The left hand steers a power-assisted trolley through this grip, which stands on a load cell that measures push and pull. Heights run up the grip's axis from the top of a fixed base, 26 x 30 mm in section.

- Load cell: 12.7 mm square, on the axis, top at 57. Two M4 threads, at 40 and 52, open to the rear. Below 17 it is fixed.
- The cell gives 0.4 mm fore and aft at its rated 490 N and must not be bent further. Otherwise the grip may touch nothing fixed.
- Inside goes an amplifier board, 13.4 x 42 x 1.6 mm, with room for wires from the cell and for a 3 mm lead from the board down past the cell into the base. It must be reachable from the left side, under a cover 16 x 46 x 1.5 mm with two 2.2 mm screws 34 mm apart. The cover's posts hold the board 6 mm below the surface.
- The hand pushes or pulls with 250 N and presses sideways with 100 N.
- Bare hands, indoors; 50 a year.

The grip is a handle outside and a housing inside, with pockets from below, behind and the left. Printing it in PA12 makes these without a mould, and nylon is pleasant to hold.

It is 30 mm wide and reaches to a height of 116 mm. Four finger grooves about 22 mm apart lie in front, under a flare that keeps the hand from slipping off.

It begins 1 mm above the base, so only the cell carries it. The cell stands in a 15 x 22 mm pocket, and its upper end is screwed against a pad between two cheeks. The two screw holes are 6 mm wide with counterbores, to take metal sleeves that keep the heads from crushing the nylon.

Near the bottom, two pads face the cell's fixed end, one in front and one behind. They meet it just before the cell has given its 0.4 mm, and take any further push. A print is true only to about 0.3 mm, so a gap drawn at 0.4 mm may come out anywhere from 0.1 to 0.7 mm: a pad would then touch at 120 N, within the hand's 250 N, or only at 860 N, far past the cell's rating. Both pads are therefore drawn 0.3 mm thicker toward the cell, 0.1 mm off it. Each is filed until the cell goes in freely and, with the cell screwed in, a 0.35 mm feeler passes and a 0.4 mm one does not. It then touches at 430 to 490 N.

The board lies in a pocket on the left, under a recess for its cover, and a channel leads from there to the cell.

CAD program (build123d, mm):

```python
"""Left grip."""

import functools
import math
from build123d import *

SIDES = (-1, 1)  # left, right; +x is the rear
UP = (Align.CENTER, Align.CENTER, Align.MIN)
DOWN = (Align.CENTER, Align.CENTER, Align.MAX)
BOARD_T = 1.6
BASE_SEAT = 7.5
GRIP_BACK = 13
GRIP_W = 30
GRIP_R = 8
GRIP_L = 116
SEAM = 1
GRIP_FRONT = ((SEAM, 20), (7, 22), (17, 19.5), (28, 22.5), (39, 19.5), (50, 22.5), (61, 19.5), (72, 22.5), (84, 20), (97, 27), (106, 27), (GRIP_L, 22))  # height, reach of the finger grooves
CELL, CELL_ZS, CELL_END, CELL_SEAT, CELL_ROOM = 12.7, (-18, -6, 40, 52), 5, 10.5, (15, 22)
CELL_TRAVEL, CELL_STOP = 0.4, (10, 6)  # at its rated 490 N the cell gives so far, and the grip meets the cell's fixed end with pads so wide and high
STOP_SPARE = 0.3  # the pads are drawn so much thicker toward the cell, and filed to a gap of 0.35 to 0.4
SQUEEZE = 0.15  # a sleeve is this much shorter than the nylon that its collar clamps
SLEEVES = {4: (5.8, CELL_SEAT - CELL / 2 - SQUEEZE), 5: (8.4, BASE_SEAT - SQUEEZE)}  # diameter, length
COLLARS = {4: (9.5, 0.8), 5: (12, 1)}  # diameter, thickness
HATCH, HATCH_AT, HATCH_SCREWS, HATCH_T, HATCH_POST = (16, 46), (-3, 79), 34, 1.5, 4.5
AMPLIFIER = (13.4, 42)
AMPLIFIER_Y = GRIP_W / 2 - HATCH_T - HATCH_POST - BOARD_T


def facing(origin, z, x=None):
    """A place whose z axis points along z."""
    return Plane(origin, x_dir=x, z_dir=z).location


def turned(points):
    """A solid of revolution about z from (diameter, z) corners."""
    with BuildPart(mode=Mode.PRIVATE) as solid:
        with BuildSketch(Plane.XZ):
            Polygon(*[(d / 2, z) for d, z in points], align=None)
        revolve(axis=Axis.Z)
    return solid.part


CELL_TOP = CELL_ZS[-1] + CELL_END


def cell_pocket(low, high, pad):
    """Room round the load cell and for the lead, less the pad with two cheeks that the cell is screwed to and the stop in front of it."""
    with BuildPart(mode=Mode.PRIVATE) as room:
        with BuildSketch(Plane.XY.offset(low)):
            RectangleRounded(*CELL_ROOM, 2)
        extrude(amount=high - low)
        with BuildSketch(Plane.XY.offset(pad[0])):
            with Locations((1, 0)):
                Rectangle(CELL, 2 * CELL_ROOM[1], align=(Align.MIN, Align.CENTER))
            Rectangle(2 * CELL, CELL - 2)
            with Locations((CELL / 2, 0)):
                Rectangle(CELL + 0.3, CELL + 0.5, align=(Align.MAX, Align.CENTER), mode=Mode.SUBTRACT)
        extrude(amount=pad[1] - pad[0], mode=Mode.SUBTRACT)
    return room.part


def sunk_screw(size):
    """Hole for a sunk head that seats on z = 0, and for the collar and the sleeve under it."""
    (collar, depth), bore = COLLARS[size], SLEEVES[size][0] + 0.2
    return turned([(0, 8), (collar + 0.4, 8), (collar + 0.4, -depth), (bore, -depth), (bore, -9), (0, -9)])


@functools.cache
def grip_body():
    """The right grip: finger grooves in front, the hatch on its +y side."""
    x, z = HATCH_AT
    rows = []
    for (z0, a), (z1, b) in zip(GRIP_FRONT[:-2], GRIP_FRONT[1:-1]):
        rows += [(z0 + (z1 - z0) * t, a + (b - a) * t * t * (3 - 2 * t), 0) for t in (0, 1 / 3, 2 / 3)]
    (z0, a), (z1, b) = GRIP_FRONT[-2:]
    rows += [(z0 + (z1 - z0) * math.sin(t), b + (a - b) * math.cos(t), 4 * (1 - math.cos(t))) for t in map(math.radians, (0, 22, 44, 66, 84))]
    with BuildPart(mode=Mode.PRIVATE) as grip:
        for height, reach, inset in rows:
            with BuildSketch(Plane.XY.offset(height)):
                with Locations(((GRIP_BACK - inset - reach) / 2, 0)):
                    RectangleRounded(GRIP_BACK - inset + reach, GRIP_W - 2 * inset, GRIP_R - inset / 2)
        loft()
        add(cell_pocket(0, CELL_TOP + 1, (CELL_ZS[2] - 6, CELL_TOP + 2)), mode=Mode.SUBTRACT)
        with Locations(*[(s * (CELL / 2 + CELL_TRAVEL - STOP_SPARE + 1), 0, SEAM) for s in SIDES]):  # overload stops, before filing
            Box(2, *CELL_STOP, align=UP)
        with BuildSketch(Plane.XZ.offset(-GRIP_W / 2 + HATCH_T)):
            with Locations(HATCH_AT):
                RectangleRounded(HATCH[0] + 0.5, HATCH[1] + 0.5, 3.2)
        extrude(amount=-2 * HATCH_T, mode=Mode.SUBTRACT)
        with BuildSketch(Plane.XZ.offset(-AMPLIFIER_Y)):
            with Locations(HATCH_AT):
                RectangleRounded(AMPLIFIER[0] + 0.8, AMPLIFIER[1] + 0.8, 2)
        extrude(amount=-GRIP_W / 2, mode=Mode.SUBTRACT)
        with Locations((x, -CELL_ROOM[1] / 2, z)):  # room under the board and the way to it
            Box(AMPLIFIER[0] - 1, CELL_ROOM[1], HATCH_SCREWS - 7, align=(Align.CENTER, Align.MIN, Align.CENTER), mode=Mode.SUBTRACT)
            Box(8, 9, z - CELL_TOP + 1, align=(Align.CENTER, Align.MIN, Align.MAX), mode=Mode.SUBTRACT)
        with Locations(*[facing((x, AMPLIFIER_Y, z + s * HATCH_SCREWS / 2), (0, 1, 0)) for s in SIDES]):
            Cylinder(1.7 / 2, 7, align=DOWN, mode=Mode.SUBTRACT)
        with Locations(*[facing((CELL_SEAT, 0, h), (1, 0, 0)) for h in CELL_ZS[2:]]):
            add(sunk_screw(4), mode=Mode.SUBTRACT)
    return grip.part


with BuildPart() as grip:
    add(mirror(grip_body(), Plane.XZ, mode=Mode.PRIVATE))

result = grip.part
```
